Design the floor and side walls of a 54 kg rack battery. Measure x from the middle, y back from the front, z up from the underside, in mm.

It slides on side support rails through a 450 opening, with a 2 thick ear on each wall. Two modules, 426.6 long across the case and centred at y 163 and 342, are lowered in from above; the lid lies at z 220. Bulkhead (back at y 72), two bearers (one centred under each module) and rear panel (back at y 434) stay inside permanently.

M3 threads meet the walls at z 209, y 90, 180, 270, 360 (lid rails, fitted last) and at y 9, z 20.75, 110.75, 200.75 (front panel); the floor at y 9, x 0, ±179. The ears cover the walls to y 75, with M4 screws at y 24 and 52, z 35.75, 110.75, 185.75, and 36x27 windows at y 38, z 65 and 156.5.

No fans; fingers stay out. 3,000 a year.

The modules decide the shape. A plain U keeps the top open over 437.6 mm, so a 426.6 mm module has 5.5 mm at each end; fixed inward flanges of only 6 mm would stop it. Outside it is 440 mm wide, 444 mm with both ears, which leaves 3 mm at each side of the opening.

I laser-cut and bend it from 1.2 mm DC01 steel, which spot-welds well to the inner sheets. At 3,000 a year it needs no press tool. Eight 4 mm holes in the floor let a jig's pins place those sheets for welding.

All 17 holes for M3 screws are countersunk, so the floor slides freely on the rails and the ears lie flat over the front panel's screws.

Air enters by upright slots, 24 x 3 mm, too narrow for a finger. Each wall has ten low down beside each module and four behind each ear window.

The model, in FreeCAD:

```python
"""Tray."""

import FreeCAD as App
import Part
from FreeCAD import Vector

CLINCH = {3: (4.2, 6.3, 1.5), 4: (5.4, 7.9, 2), 5: (6.4, 8.7, 2), 6: (8.7, 11, 4)}  # shank, body, height
CLINCH_HOLE = {d: sizes[0] for d, sizes in CLINCH.items()}
SUNK_HEAD = {3: (5.6, 1.65), 4: (7.5, 2.2)}  # DIN 965
SINK = {d: d + 2 * high for d, (_, high) in SUNK_HEAD.items()}  # the countersink in which that head lies flush
WIDTH, DEPTH, HEIGHT = 440, 434, 221.5  # the height of a 5U panel, IEC 60297
SHEET_T = 1.2  # tray and inner sheets
COVER_T = 1.5  # lid, its rails and front panel
BEND_R = 1.2
TRAY_H = HEIGHT - COVER_T
INNER_W = WIDTH - 2 * SHEET_T
LID_RAIL_DROP = 11
LID_RAIL_SCREWS = 4
LID_RAIL_PITCH = 90
JIG_HOLE, JIG_X = 4, 150  # the welding jig's pins pass through the floor and place bulkhead, bearers and rear panel
TRAY_HOLE = 4.7
SCREW_INSET = 7
SCREW_XS = (-179, 0, 179)
SCREW_YS = (65, 225, 385)
PANEL_SCREW_Y = 9
PANEL_SCREW_PITCH = 90
PANEL_SCREW_ZS = [HEIGHT / 2 + i * PANEL_SCREW_PITCH for i in (-1, 0, 1)]
BULKHEAD_Y = 72
CROSS_BAR_Y = BULKHEAD_Y - 8.5  # row of the jig holes under the bulkhead
AIR_SLOT, AIR_PITCH = (24, 3), 10
INLETS, INLET_Z = 10, 65  # in the side walls, beside each module
BEARER_JIG_Y = 59
EAR_SCREW_YS, EAR_SCREW_PITCH = (24, 52), 75
EAR_SCREWS = [(y, HEIGHT / 2 + i * EAR_SCREW_PITCH) for y in EAR_SCREW_YS for i in (-1, 0, 1)]
BAY_SLOTS = 4
BAY_SLOT_Y = 38
BAY_VENTS = [(BAY_SLOT_Y, z) for z in (INLET_Z, HEIGHT - INLET_Z)]
MODULE_YS = (163, 342)  # about 2 in front, between and behind, 5.5 to each side wall
UP = Vector(0, 0, 1)
SIDES = ((-1, Vector(-1, 0, 0), Vector(1, 0, 0)), (1, Vector(1, 0, 0), Vector(-1, 0, 0)))  # sign of x, outward, inward


def trough(width, bottom, r):
    """A block as deep and high as the tray, with its two long lower edges rounded."""
    block = Part.makeBox(width, DEPTH, TRAY_H - bottom, Vector(-width / 2, 0, bottom))
    edges = [e for e in block.Edges
             if e.CenterOfMass.z < bottom + 0.1 and abs(e.CenterOfMass.x) > width / 2 - 0.1]
    return block.makeFillet(r, edges)


def row(count, pitch):
    return [(i - (count - 1) / 2) * pitch for i in range(count)]


def air_slot(y, z):
    """An upright slot through both side walls."""
    length, width = AIR_SLOT
    r = width / 2
    h = length / 2 - r
    x = -WIDTH / 2
    a, b = Vector(x, y - r, z - h), Vector(x, y - r, z + h)
    c, d = Vector(x, y + r, z + h), Vector(x, y + r, z - h)
    outline = Part.Wire([
        Part.LineSegment(a, b).toShape(),
        Part.Arc(b, Vector(x, y, z + h + r), c).toShape(),
        Part.LineSegment(c, d).toShape(),
        Part.Arc(d, Vector(x, y, z - h - r), a).toShape(),
    ])
    return Part.Face(outline).extrude(Vector(WIDTH, 0, 0))


def air_slots(middles, count):
    """A row of upright slots about each middle."""
    return [air_slot(y + dy, z) for y, z in middles for dy in row(count, AIR_PITCH)]


WALL_SCREW_AT = [(Vector(s * WIDTH / 2, SCREW_YS[1] + y, TRAY_H - LID_RAIL_DROP), inward)
                 for s, _, inward in SIDES for y in row(LID_RAIL_SCREWS, LID_RAIL_PITCH)]
JIG_AT = [Vector(s * JIG_X, y, 0) for y in (CROSS_BAR_Y, DEPTH - SCREW_INSET) for s in (-1, 1)]
JIG_AT += [Vector(s * JIG_X, y + s * BEARER_JIG_Y, 0) for y in MODULE_YS for s in (-1, 1)]
PANEL_SCREW_AT = [(Vector(s * WIDTH / 2, PANEL_SCREW_Y, z), inward) for s, _, inward in SIDES for z in PANEL_SCREW_ZS]
PANEL_SCREW_AT += [(Vector(x, PANEL_SCREW_Y, 0), UP) for x in SCREW_XS]
EAR_NUT_AT = [(Vector(s * INNER_W / 2, y, z), outward) for s, outward, _ in SIDES for y, z in EAR_SCREWS]

tray = trough(WIDTH, 0, BEND_R + SHEET_T).cut(trough(INNER_W, SHEET_T, BEND_R))
tray = tray.cut(air_slots([(y, INLET_Z) for y in MODULE_YS], INLETS) + air_slots(BAY_VENTS, BAY_SLOTS))

holes = [Part.makeCylinder(JIG_HOLE / 2, SHEET_T, point, UP) for point in JIG_AT]
holes += [Part.makeCylinder(CLINCH_HOLE[4] / 2, SHEET_T, point, outward) for point, outward in EAR_NUT_AT]
for point, inward in PANEL_SCREW_AT + WALL_SCREW_AT:
    holes.append(Part.makeCylinder(TRAY_HOLE / 2, SHEET_T, point, inward))
    holes.append(Part.makeCone(SINK[3] / 2, TRAY_HOLE / 2, (SINK[3] - TRAY_HOLE) / 2, point, inward))

result = tray.cut(holes)
Part.show(result)
```
